- Ties the two long rails of a small rover's frame together from below and carries the electronics tray.
- Datum: the rover's centreline and the rails' underside.
- Rails: 25 mm square tube, centres at 180 mm each side, each held by one upright M6 bolt that also passes a strap under this member.
- Tray: flat on top of this member between the rails, two M6 bolts at 70 mm each side.
- Two outer sills lie at the same height as this member; their inner faces are 435 mm apart.
- Load: a few kilograms of electronics, and at one of the two members a downward pull of about 560 N at each rail bolt, from a jack leg that hangs from the strap 25 mm outside the bolt.
- All bolts are tightened to 6 N m. Two needed a year.

The loads are small; what counts is a flat seat for rails and tray, and bolts that stay tight. I use 25 x 25 x 3 square tube in 6061-T6, the same size as the rails, sawn to 435 mm so that it fills the space between the sills.

There are four holes in line, at 70 and 180 mm each side of the middle. An M6 bolt at 6 N m pulls with about 5 kN and would dish a hollow section. Each bolt therefore gets a 10 mm sleeve inside: the top wall is opened to 10.2 mm to let it in, and the bottom wall has a 6.6 mm hole, on whose rim it stands. All the large holes are on top, where rails and tray bear on the sleeves. A drill jig sets the spacing, so the rails come out parallel.

The model, in FreeCAD:

```python
"""Cross member. x runs along it, across the rover; the origin is on the rover's centreline in the middle of the tube, 12.5 under the rails' underside, and +z is up."""

import FreeCAD as App
import Part
from FreeCAD import Vector

CLEAR = {3: 3.4, 4: 4.5, 5: 5.5, 6: 6.6, 8: 9, 10: 11}  # clearance holes, ISO 273 medium
TUBE, WALL = 25, 3  # square frame tube
HALF = TUBE / 2
CRUSH_SEAT = 10.2
RAIL_Y = 180
SILL_Y = 230
TRAY_BOLT_Y = 70


def tube(start, end, bolted=()):
    """A length of box section along x. bolted: see BOLTED."""
    length = end - start
    inside = TUBE - 2 * WALL
    bar = Part.makeBox(length, TUBE, TUBE, Vector(start, -HALF, -HALF))
    cuts = [Part.makeBox(length + 2, inside, inside, Vector(start - 1, -inside / 2, -inside / 2))]
    for x in bolted:
        cuts.append(Part.makeCylinder(CLEAR[6] / 2, HALF + 1, Vector(x, 0, -HALF - 1)))
        cuts.append(Part.makeCylinder(CRUSH_SEAT / 2, WALL + 2, Vector(x, 0, HALF - WALL - 1)))
    return bar.cut(cuts)


def both(value):
    return (-value, value)


BOLTED = (*both(RAIL_Y), *both(TRAY_BOLT_Y))  # the station of each M6 bolt; the upper wall is opened for its crush tube, and faces the piece that is bolted on

result = tube(*both(SILL_Y - HALF), BOLTED)
Part.show(result)
```
